- Closes a hand hole in the back of a welding robot's hollow lower arm, through which a fitter reaches the cable clip on the wall opposite.
- The hole is 44 wide and 80 high with 10 mm corners. Datum: its centre.
- Round it the casting has a flat machined pad, 60 × 112.
- Two M4 threads in the pad, 48 above and 48 below the centre.
- A push rod behind the arm can swing to within 5 mm of the pad when it squeezes its buffer. Cover and screw heads must stay inside that.
- No load beyond its own weight and a knock; spatter and dust outside.
- One per robot, 1,000 a year.

The 5 mm left by the push rod settles the thickness. A 2 mm sheet with M4 button heads, 2.2 high, stands 4.2 mm off the pad.

The outline follows the pad, 60 × 112 with 10 mm corners. It laps the hole by 8 mm at the sides and 16 mm at the ends, where the screws go. The two holes are 4.5 mm, and each leaves 5.75 mm of metal to the end of the plate.

Mild steel stands up to spatter. The piece is flat, so one laser cut makes outline and holes together. Tumbling takes off the burr before it is painted.

The part in OpenSCAD (millimetres):

```openscad
// Arm hatch. The centre of the hand hole is at x = 0, y = 330, with y up the arm; the face at z = 2 lies on the pad.

$fn = 96;

eps = 0.01;

HATCH_Z = 330;
HATCH_T = 2;
HATCH = [60, 112];
HATCH_R = 10;
HATCH_SCREWS = [[0, HATCH_Z - 48], [0, HATCH_Z + 48]];
HATCH_SCREW_D = 4.5;

module oblong(size, r) {
    offset(r) square([size.x - 2 * r, size.y - 2 * r], center = true);
}

module arm_hatch() {
    difference() {
        translate([0, HATCH_Z, 0])
            linear_extrude(HATCH_T) oblong(HATCH, HATCH_R);
        for (p = HATCH_SCREWS)
            translate([p.x, p.y, -eps])
                cylinder(d = HATCH_SCREW_D, h = HATCH_T + 2 * eps);
    }
}

arm_hatch();
```
